- Leads a 1.2 mm shift cable that comes from below up, over and down again to its anchor on a swinging link, so that it turns the link as a cable from above would.
- Datum: the link's pivot, seen from the front, and the link's front face. The link swings 66 degrees.
- Anchor: 7.0 mm inboard, 17.1 mm down; the cable is clamped there 6.2 mm ahead of the face.
- A cable from above takes 15.7 mm for the swing; this route should match it within 1 mm.
- It sits on a 4.9 mm pin, 8.9 mm inboard and 12.7 mm up, with a 9.0 mm clip 9.3 mm ahead of the face. The 2.5 mm link has a 6.0 mm hole, 4.5 mm outboard and 12.8 mm up.
- A loose wire loop, 13.2 mm inside, lies round the pin next to the link. It needs a seat and a rest for one leg, and the cable mustn't rub on it.
- The link's return spring, 16.3 mm outside, coils round the pivot from the link's face to 15.6 mm ahead of it. The guide must clear it.
- Up to 225 N in the cable; mud and rain; 1,000,000 a year.

Cable travel sets the groove. With its floor at 12.6 mm from the pivot, the cable's centre runs at 13.2 mm, and 66 degrees takes 13.2 × 1.15 = 15.2 mm, within 0.5 mm of the other route. The groove runs 6.7 mm ahead of the link, so the cable slants 0.5 mm on its way to the clamp. Over the pin the groove turns down on a 5.4 mm radius. There the cable presses with 225 / (5.4 × 1.2) = 35 MPa, so I choose glass-filled nylon, PA6-GF30, which also can't rust. A floor that then ran straight down would end in a sharp edge, where the cable would bend about 19 degrees more toward the anchor and bear with 2 × 225 × sin 9.5° = 74 N on that edge alone. So the floor keeps its 5.4 mm radius for 24 degrees below the pin's height; the cable leaves it for the anchor at about 15. The rear cheek is cut back there so that the rear mould half can form it.

The pin alone would let the guide spin, so a 5.8 mm peg keys it into the link's hole. The post that carries the peg is the rest for the wire's leg, and a 10.4 mm boss round the pin seats the loop. A horn behind the groove fends the cable off the wire.

The shroud round the clip follows the body's rounded end, whose centre is 0.8 mm off the pin's. With a bore on that centre too, its lower end would cut 0.13 mm into the 9.0 mm clip and keep it from seating. So the shroud is opened to 10 mm across, centred on the pin; that clears the clip by at least 0.5 mm and leaves 1.4 mm of wall.

It is injection moulded, parted across the body's middle with 1 degree of draft each way. The groove is 1.6 mm wide and opens upward with its own draft, so that one slide can form it down to the cut in the rear cheek. The floor below that is 3.2 mm wide and shrinks off the steel, so it needs no draft. The post is cored to avoid a thick lump.

CAD program (FreeCAD, mm):

```python
"""Cable guide. Grooved rocker that turns a cable from below round to the anchor. It sits on the link pin, and a peg keys it to the drive link.

x runs inboard, y rearward and z up. x and z start at the link's pivot; the link's front face is at y = 42."""

from math import acos, atan2, cos, degrees, dist, radians, sin, tan
import FreeCAD as App
import Part
from FreeCAD import Vector


def polar(r, angle, about=(0, 0)):
    return about[0] + r * cos(radians(angle)), about[1] + r * sin(radians(angle))


LINK = 15.5
LEAN = 35
CRANK = polar(LINK, 90 - LEAN)
PIN_BORE = 5
PLAY = 0.1
END_PLAY = 0.5
GUIDE_Y = 33
ARM_Y = 45
DRIVE_T = 2.5
DRIVE_Y = ARM_Y - END_PLAY - DRIVE_T  # front face of the drive link
GUIDE_T, GUIDE_ARC, GUIDE_EYE, GUIDE_IN, GUIDE_BOSS = 4.6, (-1, -3.5, 20.3), (*polar(0.8, 90 - LEAN, CRANK), 7), (-0.3, -0.3, -9.4), 5.2
GUIDE_POCKET = (-3.3, 10.6, 0.4), (1.8, 10.7, 0.8), (2.7, 12.5, 0.8)
GROOVE_W, GROOVE_DRAFT, GROOVE_EYE, GROOVE_ARC = 1.6, 0.6, 5.4, (0, 0, 12.6)  # a cable from below travels as far as one from above
GROOVE_REAR = (15, 9), (6, 8)  # cut in the rear cheek, middle and size: the rear mould half forms the floor's inboard end through it
CLIP_ROOM = 10  # the shroud's opening, round the 9.0 mm clip
PEG, PEG_D, POST_D, POST_CORE = (-4.5, 12.8), 6, 7.4, (2.6, 5)

FORWARD, REARWARD = Vector(0, -1, 0), Vector(0, 1, 0)


def across(y, point):
    """A point (x, z) of the front view at y."""
    return Vector(point[0], y, point[1])


def tangent(a, b):
    """Where the common tangent leaves circle a and meets circle b, and the direction of its outward normal."""
    normal = degrees(atan2(b[1] - a[1], b[0] - a[0]) - acos((a[2] - b[2]) / dist(a[:2], b[:2])))
    return polar(a[2], normal, a), polar(b[2], normal, b), normal


def outline(y, *corners, inset=0):
    """A wire in the front view at y, counter-clockwise by points (x, z) and arcs (centre x, centre z, radius; negative if hollow), joined by tangents.

    An inset outline needs an arc at every corner."""
    circles = [(*c, 0)[:3] for c in corners]
    circles = [(c[0], c[1], c[2] - inset) for c in circles]
    runs = [tangent(a, b) for a, b in zip(circles, circles[1:] + circles[:1])]
    edges = []
    for circle, before, after in zip(circles, runs[-1:] + runs[:-1], runs):
        if circle[2]:
            turn = (after[2] - before[2]) % 360 - (360 if circle[2] < 0 else 0)
            halfway = polar(circle[2], before[2] + turn / 2, circle)
            edges.append(Part.Arc(across(y, before[1]), across(y, halfway), across(y, after[0])).toShape())
        edges.append(Part.LineSegment(across(y, after[0]), across(y, after[1])).toShape())
    return Part.Wire(edges)


def drafted(y, end, draft, *corners):
    """An outline's solid from y to end, narrowing by the draft angle."""
    inset = abs(end - y) * tan(radians(draft))
    return Part.makeLoft([outline(y, *corners), outline(end, *corners, inset=inset)], True, True)


def drafted_pin(centre, r, y, length, direction):
    """A round pin that narrows by 1 degree from y."""
    return Part.makeCone(r, r - length * tan(radians(1)), length, across(y, centre), direction)


def guide_groove(top=35):
    """The cable's groove, open upward and drafted that way; its inboard end opens rearward."""
    y, eye, arc = GUIDE_Y + GUIDE_T / 2, (*CRANK, GROOVE_EYE), GROOVE_ARC
    half = lambda z: GROOVE_W / 2 + z * tan(radians(GROOVE_DRAFT))
    core = Part.Face(outline(
        # the floor follows the eye until the cable has left it for the anchor
        GUIDE_Y + GUIDE_T, (arc[0] - arc[2] - 0.4, -13), (eye[0] - eye[2], -13), eye, arc
    )).extrude(FORWARD * GUIDE_T)
    section = [(y - half(-12), -12), (y + half(-12), -12), (y + half(top), top), (y - half(top), top)]
    slot = Part.Face(Part.makePolygon([Vector(-30, *p) for p in section + section[:1]])).extrude(Vector(55, 0, 0))

    (x, z), (width, height) = GROOVE_REAR
    inset = GUIDE_T / 2 * tan(radians(1))
    left, right, bottom, upper = x - width / 2, x + width / 2, z - height / 2, z + height / 2
    rear = Part.makeWedge(
        left + inset, y, bottom + inset, bottom, left,
        right - inset, GUIDE_Y + GUIDE_T, upper - inset, upper, right,
    )
    return slot.fuse(rear).cut(core)


middle, back = GUIDE_Y + GUIDE_T / 2, GUIDE_Y + GUIDE_T
eye, arc = GUIDE_EYE, GUIDE_ARC
front_half = drafted(
    middle, GUIDE_Y, 1, eye, arc, (arc[0] - arc[2] + 2, arc[1] - 0.5, 2), (-12, arc[1] - 0.5, 2), GUIDE_IN
)
guide = front_half.fuse(front_half.mirror(Vector(0, middle, 0), REARWARD))
boss = drafted_pin(CRANK, GUIDE_BOSS, back, DRIVE_Y - back, REARWARD)
post = drafted_pin(PEG, POST_D / 2, back, DRIVE_Y - back, REARWARD)
peg = Part.makeCylinder((PEG_D - 2 * PLAY) / 2, DRIVE_T, across(DRIVE_Y, PEG), REARWARD)
guide = guide.fuse(boss).fuse(post).fuse(peg)
guide = guide.cut(drafted_pin(PEG, POST_CORE[0] / 2, DRIVE_Y + DRIVE_T, POST_CORE[1], FORWARD))
guide = guide.cut(drafted(GUIDE_Y, GUIDE_Y + 1.2, 3, *GUIDE_POCKET))

# horn behind the groove, which fends the cable off the wire loop
horn = Part.Face(outline(back + 1.2, (1, 16), (9, 18), (3.5, 23, 0.8))).extrude(FORWARD * 2.5)
guide = guide.fuse(horn)
guide = guide.cut(guide_groove())

# shroud round the clip
inner, outer = polar(eye[2] - 2.1, -80, eye), polar(eye[2] - 0.1, -80, eye)
section = Part.makePolygon([
    across(GUIDE_Y, inner),
    across(GUIDE_Y, outer),
    across(GUIDE_Y - 2, outer),
    across(GUIDE_Y - 2, inner),
    across(GUIDE_Y, inner),
])
shroud = Part.Face(section).revolve(across(GUIDE_Y, eye), FORWARD, 140)
shroud = shroud.cut(Part.makeCylinder(CLIP_ROOM / 2, 20, across(ARM_Y, CRANK), FORWARD))  # centred on the pin, as the clip is
guide = guide.fuse(shroud)
guide = guide.cut(Part.makeCylinder((PIN_BORE + PLAY) / 2, 20, across(ARM_Y, CRANK), FORWARD))

result = guide.removeSplitter()
Part.show(result)
```
